Both wrist drives of the robot have a strain wave generator on the motor's shaft, which must be held at an exact distance from the motor. Design the piece that sets it.

Measured from the motor's mounting face: the shaft is 14 mm and has a shoulder, 18 mm across, at 5.0. The generator's hub is 24 mm across, and its near face must lie at 14.8. The shaft's key is 5 wide, stands 2 mm above the shaft, and runs from 10.2 to 28.2. An M5 screw in the shaft's end clamps everything against the shoulder with about 6 kN.

The key drives the generator, so your piece carries no torque. It turns at 3,000 rpm in grease. Two per robot, 600 a year.

The gap from shoulder to hub is 14.8 − 5.0 = 9.8 mm, and that length is the one size that matters. A plain turned ring gives it, with both faces square to the bore.

The key starts 4.6 mm before the ring ends, so the ring needs a keyway. It is broached right through, 5 mm wide, which is simpler than a blind slot and lets the ring go on either way round. Its floor is 9.3 mm from the axis, 0.3 clear of the key.

The outside matches the hub's 24 mm and leaves 2.7 mm of wall over the keyway. The bore is 14.1, a loose fit, since the ring needn't centre anything. On the shoulder the clamping force presses with about 6,000 N/89 mm² = 67 MPa, easy for C45. Blackening is enough in grease.

The part in CadQuery (millimetres):

```python
"""Wave spacer. z = 0 is its face on the generator's hub, 14.8 from the motor's mounting face; z runs toward the motor, and the shaft's shoulder is at z = 9.8."""

import cadquery as cq

LEAD_IN = 0.5
LOOSE = 0.1
MOTOR_SPIGOT = 3
MOTOR_SHAFT = 14
MOTOR_KEY = 5
MOTOR_KEY_H = 2
SHAFT_COLLAR = 2
WAVE_HUB = 24
WAVE_TOP = 12.2
FLANGE_MOTOR_Z = -41
SPLINE_Z = -68

KEYWAY_DEPTH = MOTOR_SHAFT / 2 + MOTOR_KEY_H + 0.3

WAVE_Z = FLANGE_MOTOR_Z - SPLINE_Z  # from the motor's face to the generator's outer face
WAVE_SPACER_L = WAVE_Z - MOTOR_SPIGOT - SHAFT_COLLAR - WAVE_TOP

keyway = (
    cq.Workplane("XY", origin=(0, 0, -1))
    .box(KEYWAY_DEPTH, MOTOR_KEY, WAVE_SPACER_L + 2, centered=(False, True, False))
)

spacer = (
    cq.Workplane("XY")
    .circle(WAVE_HUB / 2)
    .extrude(WAVE_SPACER_L)
    .faces("<Z or >Z")
    .edges()
    .chamfer(LEAD_IN)
    .faces(">Z")
    .workplane(origin=(0, 0, WAVE_SPACER_L))
    .hole(MOTOR_SHAFT + LOOSE)
    .cut(keyway)
)

result = spacer
```
